- Holds a steering motor above and its strain wave gearhead below, in line, and hangs both on a rover's arm.
- Datum: steering axis and the plate's underside; x outward.
- Below: gearhead flange 31 square, pilot 23 x 1.5 high, M3 threads on a 26 square.
- Above: motor of 17 diameter, pilot 9 x 1.5, three M2 threads on a 13.4 circle. Screw heads are 3.8 wide and go in from below.
- The wave generator's hub, 9 diameter, turns inside. Its set screw sits 3.5 above the underside and needs a key.
- Arm: a slot 10.12 high, its floor at x = -18, its mouth at x = -16. Two M5 screws of class 12.9 enter at y = ±8, 5 above the underside, and reach 8 past the slot's floor.
- Load: up to 28 N m, at rare peaks, tries to tip the plate out of the slot.
- Motor and gearhead must share one axis to about 0.01.
- Eight a year, for use in dusty sand.

Alignment decides the process. The 23 mm recess for the gearhead and the 9 mm seat for the motor are bored in one set-up in milled 6061, to suit the measured units.

The plate is 10 mm thick and 32 mm wide, just over the gearhead's flange, with 2 mm more length as a tongue in the arm's slot. Two M5 screws at 8 kN each press it on the slot's floor. That joint starts to open at 16,000 N x 10 mm / 6 = 27 N m, so at the rare peak of 28 N m its edge just begins to part, though the screws still hold.

A 17.5 mm pocket gives room for the turning hub and the motor's screw heads, and leaves a 3 mm wall under the motor. The M5 threads are 9.2 mm deep, and their drilled ends stop about 1 mm short of that pocket. A 2.5 mm hole between them lets a key reach the set screw; the arm closes it afterwards.

CAD program (CadQuery, mm):

```python
"""Steering plate. Its inner edge sits in the arm's slot, which takes the moment of the wheel's pull. With the wheel across, two screws at 8 kN keep the joint shut to 27 N m."""

import cadquery as cq

PITCH = {2: 0.4, 2.5: 0.45, 3: 0.5, 4: 0.7, 5: 0.8, 6: 1}
CLEAR = {2: 2.4, 2.5: 2.9, 3: 3.4, 4: 4.5, 5: 5.5, 6: 6.6}
LEAD = 0.5  # lead-in chamfer
FLOAT = 0.3  # left along a stack that screws must not close
STEER_SIDE_TAP = 9.2
STEER_PLATE_W, STEER_PLATE_T = 32, 10
TONGUE = 2
GEARHEAD_HOLES = 26
GEARHEAD_PILOT_D = 23
GEARHEAD_PILOT_H = 1.5
STEER_POCKET_D = 17.5
STEER_WALL = 3
STEER_MOTOR_PILOT = 9
STEER_MOTOR_PCD = 13.4
STEER_SET_Z = 3.5
KEY_HOLE_D = 2.5
STEER_SCREW_Y = 8

TONGUE_X = -STEER_PLATE_W / 2 - TONGUE
STEER_SIDE_SCREWS = [(s * STEER_SCREW_Y, STEER_PLATE_T / 2) for s in (-1, 1)]
STEER_KEY_HOLE, STEER_RECESS = [(0, STEER_SET_Z)], GEARHEAD_PILOT_H + FLOAT

plate = (
    cq.Workplane("XY")
    .moveTo(-TONGUE / 2, 0)
    .rect(STEER_PLATE_W + TONGUE, STEER_PLATE_W)
    .extrude(STEER_PLATE_T)
    .moveTo(0, 0)
    .circle(GEARHEAD_PILOT_D / 2)
    .cutBlind(STEER_RECESS)
    .faces("<Z")
    .edges("%CIRCLE")
    .chamfer(LEAD)
)

plate = (
    plate.copyWorkplane(cq.Workplane("XY"))
    .moveTo(0, 0)
    .circle(STEER_POCKET_D / 2)
    .cutBlind(STEER_PLATE_T - STEER_WALL)
    .moveTo(0, 0)
    .circle(STEER_MOTOR_PILOT / 2)
    .cutThruAll()
    .polarArray(STEER_MOTOR_PCD / 2, 0, 360, 3)
    .circle(CLEAR[2] / 2)
    .cutThruAll()
    .rarray(GEARHEAD_HOLES, GEARHEAD_HOLES, 2, 2)
    .circle(CLEAR[3] / 2)
    .cutThruAll()
)

plate = (
    plate.copyWorkplane(cq.Workplane("YZ", origin=(TONGUE_X, 0, 0)))
    .pushPoints(STEER_SIDE_SCREWS)
    .circle(5 / 2)
    .cutBlind(STEER_SIDE_TAP)
    .pushPoints(STEER_SIDE_SCREWS)
    .circle((5 - PITCH[5]) / 2)
    .cutBlind(STEER_SIDE_TAP + 1.5 * PITCH[5])
    .pushPoints(STEER_KEY_HOLE)
    .circle(KEY_HOLE_D / 2)
    .cutBlind(STEER_PLATE_W / 2)  # the set screw goes in here; the arm closes it
)

result = plate
```
